A hose swivel is screwed onto the 2 mm aluminium lid of a washing robot, and the lid needs local strength and threads beneath it. Counted from the swivel's axis, its four M5 screws stand 52 mm to either side, 30 mm ahead and 20 mm behind, and its feet reach from 40 mm ahead to 30 mm behind; the hose can pull with 40 N at the end of a rod, 755 mm from that axis, in any direction. Two ribs welded under the lid leave 120 mm between them, the lid's front wall is 55 mm ahead, and no water may pass the screws into the electronics below; 300 a year.

With the rod to the rear, a 40 N pull up at its end tips the swivel about the front edge of its feet. The lever is 755 + 40 = 795 mm, and the two rear screws hold it 60 mm from that edge: 40 × 795 / 60 / 2 = 265 N each. The lid's 2 mm would give an M5 screw only 2.5 turns of thread.

So I put a 6 mm plate of 5052 under it, with 7.5 turns. It is laser-cut, then drilled and tapped.

- It is 120 mm wide, so it meets both ribs and can be welded to them. They carry the load on to the lid's ends.
- It is 70 mm long and covers the swivel's feet.
- The corners have a 2 mm radius.

A weld along the front and rear edges closes the joint between lid and plate there. Along the ribs that joint is hidden: the weld only ties plate to rib, and water from the screw holes could creep out under the ribs. So it must be stopped above the lid: the swivel's feet must be bedded on sealant, with a bonded seal under each of the four screw heads. Thread locker seals the threads. Loose nuts would need a second spanner inside the lid.

The model, in FreeCAD:

```python
"""Backing plate."""

import FreeCAD as App
import Part
from FreeCAD import Vector

SIDES = (1, -1)
LID_RIB_X = 62
LID_RIB_T = 4
BRIDGE_L = 70
BRIDGE_SHIFT = -5
BRIDGE_HOLES = [(s * 52, BRIDGE_SHIFT + d * 25) for s in SIDES for d in SIDES]
BACKING_T = 6


def holes(shape, d, spots, depth):
    return shape.cut([Part.makeCylinder(d / 2, depth, Vector(x, y, 0)) for x, y in spots])


x = LID_RIB_X - LID_RIB_T / 2
plate = Part.makeBox(2 * x, BRIDGE_L, BACKING_T, Vector(-x, BRIDGE_SHIFT - BRIDGE_L / 2, 0))
upright = [e for e in plate.Edges if e.BoundBox.ZLength > BACKING_T / 2]
plate = plate.makeFillet(2, upright)
plate = holes(plate, 5, BRIDGE_HOLES, BACKING_T)

result = plate
Part.show(result)
```
